This piece pulls a tube bender's ratchet arm from its hand lever, with up to 8 kN. Its two pin centres are 116 mm apart. At the lever end it turns on a 17.8 mm pin, and a round boss, 34 mm across, is welded underneath to keep it level. At the arm end it holds a bronze bush, 24 mm outside and 12 mm long, with a 30 mm flange. At the end of a pull the fixed frame comes within 7 mm of the line between the pins, on one side only, between 22 and 44 mm from the lever pin. The other side is free. Production is 500 a year, indoors.

A straight bar of useful width would hit the frame, since half of 28 mm is more than the 7 mm available. I therefore set the bar off by 16 mm to the free side at the lever end and let it run back to the centre line at the bush. Its edge then passes about 3 mm from the frame.

The offset adds bending to the pull. In 12 mm S355, 28 mm wide, 8 kN gives about 90 N/mm² near the lever eye. The thickness also matches the bush.

Both eyes are 34 mm across. One matches the boss; the other leaves 5 mm round the bush, or 67 N/mm² across its hole. Curves of 15 mm radius blend the bar into the lever eye.

The plate is cut by laser and the bush seat reamed. The 18 mm eye is reamed after welding, in line with its boss.

CAD program (build123d, mm):

```python
"""Link. It has an eye round each pin, and is set off to pass the frame at the end of a pull."""

from math import cos, radians, sin
from build123d import *

PLATE = 12
PIN_D = 18
BUSH_D = 24
LINK = 116
LINK_W = 28
LINK_EYE = 34
LINK_OFFSET = 16
LINK_BLEND = 15


def polar(r, angle):
    return r * cos(radians(angle)), r * sin(radians(angle))


def rounded(corners):
    """An outline through corners (x, y, radius)."""
    with BuildSketch() as outline:
        with BuildLine():
            Polyline([c[:2] for c in corners], close=True)
        make_face()
        for x, y, r in corners:
            if r:
                fillet(outline.vertices().sort_by_distance((x, y))[0], r)
    return outline.sketch


def holes(d, *places):
    with Locations(*places):
        Circle(d / 2, mode=Mode.SUBTRACT)


w, r = LINK_W / 2, LINK_EYE / 2
with BuildPart() as link:
    with BuildSketch() as outline:
        add(rounded([(*polar(r, 215), 0), (0, -LINK_OFFSET - w, LINK_BLEND), (LINK, -w, 0), (LINK, w, 0), (0, w - LINK_OFFSET, 0)]))
        with Locations((0, 0), (LINK, 0)):
            Circle(r)
        fillet(outline.vertices().sort_by_distance((r, 0))[0], LINK_BLEND)
        holes(PIN_D, (0, 0))
        holes(BUSH_D, (LINK, 0))
    extrude(amount=PLATE)

result = link.part
```
